- Purpose: the fixed half of an overload clutch in a toy's gearbox. It passes torque from a gear to the crank shaft and lets the gear slip when a child holds a leg.
- Shaft: steel hexagon, 2.5 mm across flats, along x. The dog must not move on it.
- Crank hubs on the same shaft end at x = −10 and x = 10.
- Gear: PA6, at x = −4 to −1, bore 5.08 mm. It needs a round guide on which to turn and slide. In its face at x = −1 are six radial grooves, radii 3.2 to 4.6 mm, 0.7 mm deep, with 35° flanks.
- Spring: 5.2 mm inside, between x = −10 and the gear; 7.6 N, rising to 8.8 N during slip.
- Torque: 26 N mm running, up to 54 N mm at slip.
- Room: a neighbouring gear leaves a radius of 9 mm up to x = 2, and 3.3 mm from x = 2 to 4.5.
- 100,000 a year, greased.

If the gear slid directly on the hexagon, torque would jam it there. So I separate the two jobs: the dog is pressed on the shaft and carries torque, while its round sleeve only guides gear and spring.

The sleeve is 5 mm at the disc and tapers slightly toward x = −10, which serves as draft. Its bore there is round and clears the hexagon's corners. The grip comes from the other end: 10.4 mm of hexagon bore, 2.41 mm across flats, for 0.09 mm of interference.

Six teeth with 35° ramps stand on a 10 mm disc. At 54 N mm and a mean radius of 3.9 mm they share 14 N. The hub behind the disc is at most 5.4 mm across and so passes the neighbouring gear. It ends at x = 9.9, where the crank backs it against the spring.

Acetal slides well on the PA6 gear, and two core pins meeting inside mould the whole bore.

The part in OpenSCAD (millimetres):

```openscad
// Clutch dog.

$fn = 96;
eps = 0.01;

OUTPUT_X = [-4, -1];
SHAFT_AF = 2.5;
DOG_X = 1.5;
DOG_R = 5;
SLEEVE_D = 5;
DOG_TEETH = 6;
DOG_TOOTH_R = [3.2, 4.6];
DOG_TOOTH_HEIGHT = 0.7;
DOG_RAMP = 35;
JOURNAL_X = [10, 15.2];

// A solid of revolution about the x axis, from points [radius, x].
module turned(points) {
    rotate([0, 90, 0])
        rotate_extrude()
            polygon(points);
}

module hexagon(af, x0, x1) {
    translate([x0, 0, 0])
        rotate([90, 0, 90])
            linear_extrude(height = x1 - x0)
                circle(r = af / sqrt(3), $fn = 6);
}

// Face teeth with flat ramps, over which the output gear rides back when a leg is held.
module dog_teeth(shrink = 0) {
    root = OUTPUT_X[1] + 0.3 + shrink;
    tip = OUTPUT_X[1] - DOG_TOOTH_HEIGHT + shrink;
    inner = DOG_TOOTH_R[0] + 5 * shrink;
    outer = DOG_TOOTH_R[1] - 5 * shrink;
    half = 0.2 + (root - tip) / tan(DOG_RAMP);
    for (k = [0 : DOG_TEETH - 1])
        rotate([360 * k / DOG_TEETH, 0, 0])
            translate([0, 0, inner])
                linear_extrude(height = outer - inner)
                    polygon([[root, -half], [tip, -0.2], [tip, 0.2], [root, half]]);
}

// Pressed on the hexagon between the cranks, where it never moves. Its sleeve carries the output gear and the spring.
module clutch_dog() {
    r = SLEEVE_D / 2;
    face = OUTPUT_X[1] + 0.1;
    start = -JOURNAL_X[0];
    end = JOURNAL_X[0] - 0.1;
    clear = SHAFT_AF * 2 / sqrt(3) + 0.1;
    difference() {
        union() {
            turned([
                [0, start], [r - 0.4, start], [r - 0.09, start + 0.3], [r, face],
                [DOG_R, face], [DOG_R, DOG_X], [r + 0.2, DOG_X], [r + 0.1, end], [0, end]
            ]);
            dog_teeth(0.02);
        }
        hexagon(SHAFT_AF - 0.09, face, end + eps);
        turned([
            [0, start - eps], [clear / 2 + 0.3, start - eps], [clear / 2 + 0.3, start],
            [clear / 2 + 0.09, start + 0.2], [clear / 2, face],
            [clear / 2 - 0.4, face + 0.6], [0, face + 0.6]
        ]);
    }
}

clutch_dog();
```
